- **Job:** carry liquid between soft tubing and a female luer port, sealing and holding at both ends. All heights run from the tip at the port end.
- **Port:** mouth 4.270 to 4.315 mm, taper 6% on diameter. The mating cone must measure 3.970 to 4.072 mm at 0.75 mm and 4.376 to 4.476 mm at 7.5 mm, with a bore of 2.9 mm at most.
- **Tubing:** soft PVC or silicone, 4.76 mm bore, on the same axis at the far end, with no clamp.
- **Optional neighbour:** a snap-on lock ring, to be made to suit, sits just behind the cone.
- **Room:** 12 mm diameter, 32 mm length.
- **Hand loads:** 40 N seating the port, 60 N fitting the tubing, 70 N pulling it off.
- **Other loads:** 3 bar; 3 N sideways at the tubing end.
- **Flow:** 1 l/min of water for 0.2 bar at most.
- **Exposure:** ethanol, bleach, gamma rays, steam at 121 °C.
- **Quantity:** 500,000 a year, with no trimming of sealing faces.

Two seals that leave the tool finished decide this shape. Each is formed in an unsplit slide, so no seam crosses it, and the split mould halves form only what lies between.

Radiation-stabilised medical polypropylene takes the liquids and the steam, and injection moulding suits the volume.

The cone runs from 3.98 to 4.46 mm over 8 mm, near the middle of both gauge bands. Behind it, a 4.7 mm bead and a 4.1 mm waist leave a place for the ring.

One sharp 6.6 mm crest stretches the tubing by 39% and bites when pulled. At 70 N the 12.8 mm² shank section behind it sees 5.5 MPa. A 10 mm flange stops the tubing and takes the fingers' push.

The bore is cored from both ends: 2.1 mm at the throat for the flow, and 3.4 mm or more on the barb side to keep the wall under the crest near 1.5 mm. A funnel joins the two without a ledge.

CAD program (FreeCAD, mm):

```python
"""Body."""

import FreeCAD as App
import Part
from FreeCAD import Vector
from math import radians, sin, sqrt, tan

LUER_TIP_D = 3.98
LUER_TAPER = 0.06
LUER_L = 8.0
LUER_TIP_R = 0.25
BEAD_FRONT_D = 4.6
BEAD_D = 4.7
BEAD_L = 0.7
BEAD_LEAD = 0.1
BEAD_ROOT_R = 0.15
WAIST_D = 4.1
WAIST_L = 1.1
RAMP_L = 1.1
RAMP_R = 2.0
NECK_D = 4.7
NECK_L = 2.4
NECK_ROOT_R = 0.2
FLANGE_D = 10.0
FLANGE_T = 1.2
FLANGE_EDGE_R = 0.15
FLANGE_DRAFT = 0.5  # degrees on both faces
SHANK_ROOT_D = 6.5
SHANK_MID_D = 5.65
SHANK_D = 5.4
SHANK_L = 8.0
SHANK_ROOT_R = 0.5
CREST_D = 6.6
BARB_MID_D = 5.45
NOSE_D = 5.05
BARB_L = 4.9
NOSE_R = 0.5
THROAT_D = 2.1
BARB_BORE_D = 3.4
FUNNEL_L = 2.0
FUNNEL_R = 1.5
BORE_DRAFT = 0.6  # degrees
BEAD_Z = LUER_L + BEAD_L
RAMP_Z = BEAD_Z + WAIST_L
NECK_Z = RAMP_Z + RAMP_L
FLANGE_Z = NECK_Z + NECK_L
SHANK_Z = FLANGE_Z + FLANGE_T
CREST_Z = SHANK_Z + SHANK_L
LENGTH = CREST_Z + BARB_L
GRIP_Z = FLANGE_Z + FLANGE_T / 2
FUNNEL_Z = GRIP_Z
THROAT_Z = FUNNEL_Z - FUNNEL_L


def fillet(before, point, after, radius):
    """Start, middle and end of the arc that rounds the corner between two lines."""
    back = (before - point).normalize()
    ahead = (after - point).normalize()
    half = back.getAngle(ahead) / 2
    bisector = (back + ahead).normalize()
    reach = radius / tan(half)
    middle = point + bisector * (radius / sin(half) - radius)
    return [point + back * reach, middle, point + ahead * reach]


def fillet_to_arc(line_end, point, arc_middle, circle, radius):
    """The arc that rounds the corner between a line and an arc, from the line to the arc."""
    along = (line_end - point).normalize()
    chord = arc_middle - point
    normal = (chord - along * chord.dot(along)).normalize()
    base = point + normal * radius
    to_center = circle.Center - base
    foot = to_center.dot(along)
    # The line runs either into the arc's circle or away from it
    side = 1 if foot > 0 else -1
    distance = circle.Radius - side * radius
    step = foot - side * sqrt(distance ** 2 - to_center.dot(to_center) + foot ** 2)
    center = base + along * step
    on_line = center - normal * radius
    middle = center + (point - center).normalize() * radius
    on_arc = circle.Center + (center - circle.Center).normalize() * circle.Radius
    return [on_line, middle, on_arc]


def revolved(pieces):
    """Revolve a half section of corners [point] and arcs [start, middle, end], joined by lines."""
    edges = []
    for piece, following in zip(pieces, pieces[1:] + pieces[:1]):
        if len(piece) == 3:
            edges.append(Part.Arc(*piece).toShape())
        if not piece[-1].isEqual(following[0], 1e-6):
            edges.append(Part.makeLine(piece[-1], following[0]))
    return Part.Face(Part.Wire(edges)).revolve(Vector(0, 0, 0), Vector(0, 0, 1), 360)


def passage():
    """The room that the liquid runs through, from the luer tip to the barb's nose."""
    spread = tan(radians(BORE_DRAFT))
    luer_mouth = Vector(THROAT_D / 2 + spread * THROAT_Z, 0, 0)
    throat = Vector(THROAT_D / 2, 0, THROAT_Z)
    funnel = Vector(BARB_BORE_D / 2, 0, FUNNEL_Z)
    barb_mouth = Vector(BARB_BORE_D / 2 + spread * (LENGTH - FUNNEL_Z), 0, LENGTH)
    return revolved([
        [Vector(0, 0, 0)],
        [luer_mouth],
        [throat],
        fillet(throat, funnel, barb_mouth, FUNNEL_R),
        [barb_mouth],
        [Vector(0, 0, LENGTH)],
    ])


bottom = Vector(0, 0, 0)
top = Vector(0, 0, LENGTH)
tip = Vector(LUER_TIP_D / 2, 0, 0)
cone_root = Vector((LUER_TIP_D + LUER_TAPER * LUER_L) / 2, 0, LUER_L)
bead = [Vector(BEAD_FRONT_D / 2, 0, LUER_L + BEAD_LEAD), Vector(BEAD_D / 2, 0, BEAD_Z)]
bead_root = Vector(WAIST_D / 2, 0, BEAD_Z)
ramp = [Vector(WAIST_D / 2, 0, RAMP_Z), Vector(NECK_D / 2, 0, NECK_Z)]
neck_root = Vector(NECK_D / 2, 0, FLANGE_Z)
lean = tan(radians(FLANGE_DRAFT))
rim = [Vector(FLANGE_D / 2, 0, FLANGE_Z + lean * (FLANGE_D - NECK_D) / 2),
       Vector(FLANGE_D / 2, 0, SHANK_Z - lean * (FLANGE_D - SHANK_ROOT_D) / 2)]
shank_root = Vector(SHANK_ROOT_D / 2, 0, SHANK_Z)
shank_middle = Vector(SHANK_MID_D / 2, 0, SHANK_Z + SHANK_L / 2)
shank_end = Vector(SHANK_D / 2, 0, CREST_Z)
crest = Vector(CREST_D / 2, 0, CREST_Z)
barb_middle = Vector(BARB_MID_D / 2, 0, CREST_Z + BARB_L / 2)
nose = Vector(NOSE_D / 2, 0, LENGTH)

shank_circle = Part.Circle(shank_root, shank_middle, shank_end)
barb_circle = Part.Circle(crest, barb_middle, nose)
shank_fillet = fillet_to_arc(rim[1], shank_root, shank_middle, shank_circle, SHANK_ROOT_R)
nose_fillet = fillet_to_arc(top, nose, barb_middle, barb_circle, NOSE_R)[::-1]

# The crest stays sharp to seal and hold the hose, and the bead's rear edge to hold a ring
body = revolved([
    [bottom],
    fillet(bottom, tip, cone_root, LUER_TIP_R),
    [cone_root],
    [bead[0]],
    [bead[1]],
    fillet(bead[1], bead_root, ramp[0], BEAD_ROOT_R),
    fillet(bead_root, ramp[0], ramp[1], RAMP_R),
    fillet(ramp[0], ramp[1], neck_root, RAMP_R),
    fillet(ramp[1], neck_root, rim[0], NECK_ROOT_R),
    fillet(neck_root, rim[0], rim[1], FLANGE_EDGE_R),
    fillet(rim[0], rim[1], shank_root, FLANGE_EDGE_R),
    shank_fillet,
    [shank_fillet[-1], shank_middle, shank_end],
    [crest, barb_middle, nose_fillet[0]],
    nose_fillet,
    [top],
])

result = body.cut(passage())
Part.show(result)
```
